A servo motor turns a robot's swing axis through one spur pair and, behind it, a 33.14:1 reducer. This part is the small wheel of that pair. Distances are in mm from the motor's mounting face, along its shaft.

- Motor shaft: 35 diameter, ends at 79, with a 10 wide key and an M12 thread in its end.
- Large gear: 131 teeth, module 2.5, 20° pressure angle, 195 between axes, face from 167 to 192.
- Support bearing: 50 bore, 12 wide, from 148 to 160.
- Room: a round space 78 across at the teeth, with a floor at 187.
- Torque: up to 70 N m, when the motor's brake closes.
- Speed: about 2,900 rpm, both ways, in grease.
- It must come off the motor shaft for service.
- Quantity: 300 a year.

Centres of 195 mm and 131 teeth leave 2 x 195 / 2.5 - 131 = 25 teeth. The gear lies far beyond the shaft's end, so the pinion is a long sleeve with its teeth at the tip. The bearing seat comes just before the teeth. Without it, the tooth force would act 96 mm beyond the shaft.

The teeth run from 164 to 184, which leaves 3 mm to the floor and 17 mm of contact. At 70 N m the tooth force is 70 / 0.03125 = 2,240 N. I take 16MnCr5, turned and hobbed, with only the teeth case-hardened; bore and bearing seat are ground afterwards.

A step in the bore at 79 rests on the shaft's end. An M12 screw, with its washer in the 36 mm recess at the tip, draws it home and can be undone for service. The keyway is blind and ends in a cross hole, which lets the broaching tool run out.

The model, in CadQuery:

```python
"""Swing pinion."""

from math import acos, cos, degrees, pi, radians, sin, tan
import cadquery as cq

SLIP = 0.03
BEARING_GRIP = 0.01
HUB_PLAY = 0.01
BACKLASH = 0.08
GROWTH = 0.001  # of a pitch circle in hardening, at most
KEYS = {15: (5, 5, 3), 17: (5, 5, 3), 22: (6, 6, 3.5), 30: (8, 7, 4), 35: (10, 8, 5)}  # DIN 6885 by shaft: width, height, depth in the shaft


def polar(radius, angle):
    return radius * cos(radians(angle)), radius * sin(radians(angle))


def keyway_size(shaft):
    """Width of a hub's keyway, and how far it reaches from the axis."""
    width, height, depth = KEYS[shaft]
    return width + SLIP, shaft / 2 - depth + height + 0.3


def flank(module, count, backlash, tip=1, root=1.25):
    """Radius and half angle of a tooth, from root to tip."""
    pitch, slope = module * count / 2, radians(20)
    base, bottom, top = pitch * cos(slope), pitch - root * module, pitch + tip * module
    radii = [bottom, base, base + 0.4 * (top - base), top]
    rolled = [acos(min(base / r, 1)) for r in radii]
    return [(r, degrees((pi * module / 2 - backlash) / (2 * pitch) + tan(slope) - slope - tan(a) + a)) for r, a in zip(radii, rolled)]


def gap(module, count, low, high, backlash):
    """The gap between two teeth, about +x."""
    left, right = ([polar(r, side * (180 / count - a)) for r, a in flank(module, count, backlash, tip=1.15)] for side in (1, -1))
    return (
        cq.Workplane("XY", origin=(0, 0, low))
        .moveTo(*left[0])
        .lineTo(*left[1])
        .threePointArc(left[2], left[3])
        .lineTo(*right[3])
        .threePointArc(right[2], right[1])
        .lineTo(*right[0])
        .close()
        .extrude(high - low)
    )


MOTOR_SHAFT, MOTOR_SHAFT_LENGTH = 35, 79
MODULE, COUNT, TEETH_LOW, TEETH_HIGH = 2.5, 25, 164, 184
# Teeth that are hobbed thinner by what they grow in hardening.
# they are press-quenched and superfinished, as the shop has no gear grinder
PINION_BACKLASH = round(BACKLASH + GROWTH * MODULE * COUNT * tan(radians(20)), 2)
SWING_BEARING_AT = 148
B6910 = (50, 72, 12)
DRAW_WASHER, DRAW_SEAT, SWING_KEYWAY_TO, PINION_HOUSING_END = (13, 35, 5), 166, 76, SWING_BEARING_AT + B6910[2]

start = 8
edge = 0.5
neck = B6910[0] / 2 - 0.2
journal = (B6910[0] + BEARING_GRIP) / 2
journal_edge = (journal - neck) / 2
shoulder = 55 / 2
tip = MODULE * (COUNT + 2) / 2
bore = (MOTOR_SHAFT + HUB_PLAY) / 2
screw = 22 / 2
washer = (DRAW_WASHER[1] + 1) / 2

outside = [
    (neck - edge, start),
    (neck, start + edge),
    (neck, SWING_BEARING_AT - 1),
    (journal - journal_edge, SWING_BEARING_AT - 1),
    (journal, SWING_BEARING_AT - 1 + journal_edge),
    (journal, PINION_HOUSING_END),
    (shoulder - edge, PINION_HOUSING_END),
    (shoulder, PINION_HOUSING_END + edge),
    (shoulder, TEETH_LOW),
    (tip - edge, TEETH_LOW),
    (tip, TEETH_LOW + edge),
    (tip, TEETH_HIGH - edge),
    (tip - edge, TEETH_HIGH),
]
inside = [
    (washer + edge, TEETH_HIGH),
    (washer, TEETH_HIGH - edge),
    (washer, DRAW_SEAT),
    (screw + edge, DRAW_SEAT),
    (screw, DRAW_SEAT - edge),
    (screw, MOTOR_SHAFT_LENGTH + edge),
    (screw + edge, MOTOR_SHAFT_LENGTH),
    (bore, MOTOR_SHAFT_LENGTH),
    (bore, start + edge),
    (bore + edge, start),
]
pinion = cq.Workplane("XZ").polyline(outside + inside).close().revolve(360, (0, 0), (0, 1))

# teeth, one of them on +x
tooth_gap = gap(MODULE, COUNT, TEETH_LOW, TEETH_HIGH, PINION_BACKLASH).val()
gaps = cq.Workplane("XY").polarArray(0, 180 / COUNT, 360, COUNT).eachpoint(lambda loc: tooth_gap.moved(loc))
pinion = pinion.cut(gaps)

# blind keyway
width, reach = keyway_size(MOTOR_SHAFT)
keyway = cq.Workplane("XY", origin=(0, 0, start)).box(reach, width, SWING_KEYWAY_TO - start, centered=(False, True, False))
pinion = pinion.cut(keyway)

# The cross hole in which a blind keyway ends.
r = (KEYS[MOTOR_SHAFT][0] + 1) / 2
depth = (B6910[0] - MOTOR_SHAFT) / 2 + 2
chip_hole = (
    cq.Workplane("XZ", origin=(B6910[0] / 2, 0, SWING_KEYWAY_TO))
    .polyline([(-depth - r / tan(radians(59)), 0), (-depth, r), (0.1, r), (0.1, 0)])
    .close()
    .revolve(360, (0, 0), (1, 0))
)
result = pinion.cut(chip_hole)
```
